Hoses and leads arch down to a moving laser head and need a support beside it. Datum: the head's axis and nozzle tip; x sideways, z up.

- Head: flat side face, 25 from the axis, with M4 threads at x ±17, z 245 and 305.
- Above z 343 the head narrows to a fibre socket of 24 radius, then a plug of 12 radius, on the axis.
- Height amplifier, 60 by 56, centred at x −74, z 250: M3 threads at x −99.5 and −48.5.
- Hose plate near the top: M4 screws at x −36, z 485 and x −30, z 528. It also holds the fibre plug, in a saddle at z 515.
- An M4 earth point.
- Lines are tied at z 535, between x −21 and −44. Allow 20 N any way.
- 40 a year.

Everything attaches in one plane, so a flat plate is enough: 5052, 6 mm thick, laser-cut, drilled and tapped. The thickness gives the M4 screws a thread in the plate itself.

The lower part is broad, to take the head's four screws and the amplifier. Above it a neck some 40 mm wide starts to one side of the fibre socket and leans in toward the axis as it rises. The lines lie on its face beside the fibre plug and not against it.

The worst pull is across the plate. 20 N at z 535 acts 210 mm above the foot of the neck: 4.2 N m on 42 by 6 mm, or 252 mm³, is 17 MPa. On its own the top would give 1.2 mm, which hoses don't mind. But the hose plate ties it to the fibre plug, which is far stiffer and so props the neck at z 515, 190 mm above its foot. The pull acts above that prop, so the plug takes up to 20 × (3 × 210 − 190) / (2 × 190) = 23 N, 95 mm above its socket, or 2.2 N m. Check that against the plug maker's limit before the stay is made. Corners are rounded to 4 mm.

The part in build123d (millimetres):

```python
"""Hose stay, drawn flat: x and y here are the brief's x and z, and the face on the head is z = 0."""

from collections import namedtuple
from build123d import *

STAY_T, STAY_EARTH = 6, (-42, 455)  # thickness and earth screw
STAY_OUTLINE = [(25, 222), (25, 325), (-40, 325), (-10, 541), (-50, 541), (-88, 285), (-104, 280), (-104, 222)]
STAY_SCREWS = [(x, y) for x in (-17, 17) for y in (245, 305)]
HOSE_PLATE_AT = (11, 507)
HOSE_PLATE_SCREWS = ((-47, -22), (-41, 21))
AMP_AT = (-74, 250)
AMP_SCREWS = (51, 44)
COARSE = {3: 0.5, 4: 0.7, 5: 0.8, 6: 1, 12: 1.75}
CLEARANCE = {3: 3.4, 4: 4.5, 5: 5.5, 6: 6.6, 12: 14}
COUNTERBORE = {3: 6.5, 4: 8, 5: 9.5, 6: 11, 12: 20}
LEAD_IN = 0.5
UP = (0, 0, 1)
DOWN = (0, 0, -1)
BELOW = (Align.CENTER, Align.CENTER, Align.MAX)
Holes = namedtuple("Holes", "kind d points way depth through head sink pitch", defaults=(0, 0, 0))


def tapped(d, points, way, depth, through=False, pitch=None):
    return Holes("tap", d, points, way, depth, through, pitch=pitch or COARSE[d])


def cleared(screw, points, way, depth, sink=0):
    return Holes("drill", CLEARANCE[screw], points, way, depth, True, COUNTERBORE[screw], sink)


def cut_holes(holes):
    """Cuts a table of holes in the part being built; a blind thread's core runs three pitches on."""
    for h in holes.values():
        with Locations(*[Plane(p, z_dir=-Vector(h.way)).location for p in h.points]):
            Cylinder(h.d / 2, h.depth, align=BELOW, mode=Mode.SUBTRACT)
            if h.sink:
                Cylinder(h.head / 2, h.sink, align=BELOW, mode=Mode.SUBTRACT)
            if h.kind == "tap" and not h.through:
                Cylinder((h.d - h.pitch) / 2, h.depth + 3 * h.pitch, align=BELOW, mode=Mode.SUBTRACT)
            if h.kind in ("bore", "ream"):
                Cone(h.d / 2, h.d / 2 + LEAD_IN, LEAD_IN, align=BELOW, mode=Mode.SUBTRACT)


def row(count, pitch, middle=0):
    return [middle + (k - (count - 1) / 2) * pitch for k in range(count)]


def outline(points, mode=Mode.ADD):
    area = sum(a[0] * b[1] - a[1] * b[0] for a, b in zip(points, points[1:] + points[:1]))
    Polygon(*(points if area > 0 else points[::-1]), align=None, mode=mode)


STAY_HOLES = {
    "head": cleared(4, [(*p, -STAY_T) for p in STAY_SCREWS], UP, STAY_T),
    "amplifier": cleared(3, [(x, AMP_AT[1], -STAY_T) for x in row(2, AMP_SCREWS[0], AMP_AT[0])], UP, STAY_T),
    "hose plate": tapped(4, [(HOSE_PLATE_AT[0] + x, HOSE_PLATE_AT[1] + y, 0) for x, y in HOSE_PLATE_SCREWS], DOWN, STAY_T, True),
    "earth screw": tapped(4, [(*STAY_EARTH, 0)], DOWN, STAY_T, True),
}

with BuildPart() as part:
    with BuildSketch() as side:
        outline(STAY_OUTLINE)
        fillet(side.vertices(), 4)
    extrude(amount=-STAY_T)
    cut_holes(STAY_HOLES)

result = part.part
```
